The top of a robot's shoulder has a service opening, through which a fitter reaches the harness coupler. Design its lid.

It lies on a flat foam gasket, 124 mm inside and 148 mm outside diameter, on a face that slopes 18°. Four M3 cap screws with 5.5 mm heads hold it, on a 134 mm circle at 45° and every 90°. Below the gasket is an illuminated ring of 154 mm diameter, whose edge must stay visible from all round.

There is no load beyond the gasket's squeeze and an occasional knock. The robot works among people in a packing hall, with splashes, from 0 to 45 °C. We build 300 robots a year, one lid each.

The lid needs little strength, a closed surface and no sharp edges near people. Moulded ABS gives that, and the shape lets a plain two-plate mould do it, which matters at 300 a year.

It is a shallow dome, 144 mm across and 10 mm high, with a 2.5 mm wall. The diameter covers most of the gasket, beyond which the outer 3 mm of the lit ring show all round. The sides curve inward all the way up, so the piece leaves the mould freely.

Each screw stands in a pocket that is open outward and 7 mm wide, enough for its 5.5 mm head. The ear under the head is 3 mm thick. The pocket's walls are drafted 1.5° and close the dome behind the screw, so the holes lead onto the gasket and not into the room inside.

The part in build123d (millimetres):

```python
"""Shoulder cap."""

import math
from dataclasses import dataclass
from build123d import *

TOP_CAP = [(0, 0, 72, 72, 0), (0, 3, 70, 70, 0), (0, 6, 65, 65, 0), (0, 8, 58, 58, 0), (0, 10, 44, 44, 0)]
CAP_WALL = 2.5
CAP_EAR = 3
CLEARANCE = {2.5: 2.9, 3: 3.4, 4: 4.5, 5: 5.5, 6: 6.6, 8: 9, 10: 11, 12: 13.5}
HEAD_D = {2.5: 4.5, 3: 5.5, 4: 7, 5: 8.5, 6: 10, 8: 13, 10: 16, 12: 18}
FLIP = Rot(180, 0, 0)


def polar(r, angle):
    return r * math.cos(math.radians(angle)), r * math.sin(math.radians(angle))


def spaced(count, start=0):
    return [start + 360 * k / count for k in range(count)]


def facing(points, z, way=1):
    """Places on a face at height z whose own Z points out of that face: up for way 1, down for -1."""
    return [Pos(x, y, z) * (Rot() if way > 0 else FLIP) for x, y in points]


def bolt_circle(r, angles, z, way=1):
    return facing([polar(r, a) for a in angles], z, way)


@dataclass
class Holes:
    """A pattern of like holes; each place is a mouth."""

    name: str
    places: list
    d: float
    depth: float
    through: bool = True
    thread: float = 0
    pitch: float = 0
    thread_depth: float = 0
    reamed: bool = False
    sink_d: float = 0
    sink: float = 0
    cone_d: float = 0

    @property
    def seats(self):
        return [place * Pos(0, 0, -self.sink) for place in self.places]


def clear(name, places, m, depth, sink=0):
    return Holes(name, places, CLEARANCE[m], depth, sink_d=HEAD_D[m] + (1 if m > 4 else 0.5), sink=sink)


def cutters(*patterns):
    for holes in patterns:
        steps = [(d / 2, depth) for d, depth in ((holes.sink_d, holes.sink), (holes.thread, holes.thread_depth), (holes.d, holes.depth)) if depth]
        if holes.reamed and not holes.through:
            steps.append((holes.d / 2 - 0.1, holes.depth + 0.6))
        outline, top = [(0, 0.5)], 0.5
        if holes.cone_d:
            outline, top = [*outline, (holes.cone_d / 2 + 0.1, top), (holes.cone_d / 2 + 0.1, 0.1)], (holes.d - holes.cone_d) / 2
        for r, depth in steps:
            if -depth < top:
                outline += [(r, top), (r, -depth)]
                top = -depth
        cutter = Solid.revolve(half_section([*outline, (0, top)]), 360, Axis.Z)
        yield from (place * cutter for place in holes.places)


def drill(*patterns):
    if patterns:
        add(list(cutters(*patterns)), mode=Mode.SUBTRACT, clean=False)


def chamfered(profile):
    """The corners (r, z) of a turned profile; a third figure on a corner is its chamfer."""
    points = []
    for k, corner in enumerate(profile):
        if len(corner) == 2:
            points.append(corner)
            continue
        for other in (profile[k - 1], profile[(k + 1) % len(profile)]):
            share = corner[2] / math.dist(corner[:2], other[:2])
            points.append(tuple(c + (o - c) * share for c, o in zip(corner[:2], other[:2])))
    return points


def half_section(profile):
    return Face(Wire.make_polygon([(r, 0, z) for r, z in chamfered(profile)]))


def notch(r, width, z0, z1, angles, mode=Mode.SUBTRACT):
    """Drafted pockets, open outward, whose round ends are centred on the circle r."""
    grown = width + 2 * (z1 - z0) * math.tan(math.radians(1.5))
    with BuildSketch(Plane.XY.offset(z0)) as floor:
        SlotCenterToCenter(40, width)
    with BuildSketch(Plane.XY.offset(z1)) as mouth:
        SlotCenterToCenter(40, grown)
    for angle in angles:
        at = Rot(0, 0, angle) * Pos(r + 20, 0, 0)
        loft([at * floor.sketch.face(), at * mouth.sketch.face()], ruled=True, mode=mode)


def row_plane(row):
    y, z, _, _, lean = row
    return Plane((0, y, z), x_dir=(1, 0, 0), z_dir=(0, math.sin(math.radians(lean)), math.cos(math.radians(lean))))


def even(rows):
    """Rows at even steps, on curves that pass through the given ones and never overshoot them."""
    steps = [math.dist(a[:3], b[:3]) for a, b in zip(rows, rows[1:])]
    rates = [[(v - u) / h for u, v in zip(a, b)] for a, b, h in zip(rows, rows[1:], steps)]
    slopes = [rates[0], *([2 * p * q / (p + q) if p * q > 0 else 0 for p, q in zip(a, b)] for a, b in zip(rates, rates[1:])), rates[-1]]
    out, count = [], 2 * len(rows)
    for i in range(count - 1):
        s, k = i * sum(steps) / (count - 1), 0
        while s > steps[k]:
            s, k = s - steps[k], k + 1
        t, h = s / steps[k], steps[k]
        out.append([(1 + 2 * t) * (1 - t) ** 2 * a + t * (1 - t) ** 2 * h * p + t * t * (3 - 2 * t) * b + t * t * (t - 1) * h * q
                    for a, b, p, q in zip(rows[k], rows[k + 1], slopes[k], slopes[k + 1])])
    return [*out, rows[-1]]


def sections(rows, wall=0, seam=1):
    """The ovals of a skin, or with a wall those of the room inside it; seam is the side on which each oval starts."""
    faces = []
    for row in even(rows):
        turns = [math.radians(30 * k) for k in range(12)]
        points = [Vector(-seam * (row[3] - wall) * math.sin(t), seam * (row[2] - wall) * math.cos(t)) for t in turns]
        faces.append(row_plane(row) * Face(Wire([Edge.make_spline(points, periodic=True, parameters=list(range(13)))])))
    return faces


def inside_of(rows):
    """A cap's rows, moved in by its wall."""
    inner = []
    for k, (y, z, a, b, lean) in enumerate(rows):
        low, high = rows[max(k - 1, 0)], rows[min(k + 1, len(rows) - 1)]
        slope = math.atan2(low[3] - high[3], high[1] - low[1])
        across, down = CAP_WALL * math.cos(slope), CAP_WALL * math.sin(slope)
        inner.append((y, z - down, a - across, b - across, lean))
    return inner


def cap_screws(rows):
    return clear("cap screws", bolt_circle(rows[0][2] - 5, spaced(4, 45), CAP_EAR), 3, CAP_EAR + 1)


def cap_outside(rows):
    with BuildPart() as body:
        loft(sections(rows))
        notch(rows[0][2] - 5, 7, CAP_EAR, rows[-1][1] + 20, spaced(4, 45))
    return body.part


def cap_room(rows):
    with BuildPart() as body:
        loft(sections(inside_of(rows)))
        notch(rows[0][2] - 5, 11, -3, rows[-1][1] + 20, spaced(4, 45))
    return body.part


def cap(rows, *patterns):
    with BuildPart() as piece:
        add(cap_outside(rows))
        add(cap_room(rows), mode=Mode.SUBTRACT)
        drill(cap_screws(rows), *patterns)
    return piece.part


result = cap(TOP_CAP)
```
